A small spring in a vacuum gauge keeps the filament taut. Your part is the rod that carries the spring. Measure from the outer face of the gauge's header plate.

The rod passes vacuum-tight through an alumina bushing with a Ø1.3 bore, from 2.5 mm above the face to 5.5 mm below. It hangs parallel to the gauge's axis, 9.03 mm from it. The spring's coil, of Ø1.22 bore, sits on it from 46.7 to 48.8 mm below the face and is welded at its lower end. The vessel's floor is 57 mm below. The spring pulls with 0.02 N at a 9 mm lever.

The rod is at about +25 V. A 0 V cage of 11.2 mm inside radius surrounds it between 15 and 39 mm down. No lead is attached outside. Make 3,000 a year.

Kovar wire suits a braze in alumina, because the two shrink alike. It is nickel plated for the filler. At Ø1.2 it leaves 0.05 mm a side in the bushing, fits inside the spring's coil, and clears the cage by 11.2 − 9.03 − 0.6 = 1.57 mm.

It is also stiff enough. The spring's moment of 0.18 N·mm moves the end about 0.01 mm. A 0.5 mm wire would move some 33 times as far and shift the spring with it.

The length is 53 mm. Outside, 3 mm is enough: it ends 0.5 mm above the bushing, room for the braze and nothing that invites a lead. Inside, 50 mm carries it 1.2 mm past the coil, so the weld is not made on the very end, and it stays 7 mm off the floor.

The wire is straightened, cut and tumbled before plating.

The model, in OpenSCAD:

```openscad
// Hook rod. Z = 0 is its outer end, so the header's outer face lies at Z = -3; the rod hangs towards -Z.

$fn = 96;

function polar(radius, angle) = [radius * cos(angle), radius * sin(angle)];

EDGE = 0.3;  // edge break and lead-in
CASE_Z = 32;
TUBE_L = 41;
FLOOR_H = 9;
HEADER_H = 10;
TUBE_Z = CASE_Z + FLOOR_H;
HEADER_Z = TUBE_Z + TUBE_L;
HEADER_TOP = HEADER_Z + HEADER_H;
PIN_D = 1.2;
ROD_OUT = 3;
ROD_TOP = HEADER_TOP + ROD_OUT;
CAGE_TOP = HEADER_Z - 5;
FILAMENT_WIRE = 0.15;
FILAMENT_LEG = 28;
FILAMENT_LEAN = 3.5;
FILAMENT_R = 0.6;
PIN_END = CAGE_TOP + 0.5;
ROD_X = 9;
WRAP_TURNS = 5;
WRAP_PITCH = 0.4;
HOOK_R = 1;
HOOK_ROOT = 0.5;
HOOK_OUT = 30;
HOOK_BACK = 45;
HOOK_RISE = 2;
HOOK_HANGER = 4;
EYE_R = 0.4;
HOOK_WIRE = 0.15;
WRAP_H = WRAP_TURNS * WRAP_PITCH;
APEX_Z = PIN_END - FILAMENT_R - FILAMENT_LEG * cos(FILAMENT_LEAN);
OUT = polar(1, HOOK_OUT);
BACK = polar(HOOK_RISE, HOOK_BACK);
HOOK_ARM = (ROD_X - EYE_R - HOOK_ROOT - HOOK_R * (1 + 2 * OUT[1]) - BACK[0]) / OUT[0];
HOOK_H = HOOK_R * (2 * OUT[0] - 1) - HOOK_ARM * OUT[1] + BACK[1] + HOOK_HANGER + EYE_R;
HOOK_Z = APEX_Z + (FILAMENT_WIRE + HOOK_WIRE) / 2 - HOOK_H;
ROD_L = ceil(ROD_TOP - HOOK_Z + WRAP_H + EDGE);
d = PIN_D;
length = ROD_L;

module wire() {
    translate([0, 0, -length])
        cylinder(h = length, d = d);
}

wire();
```
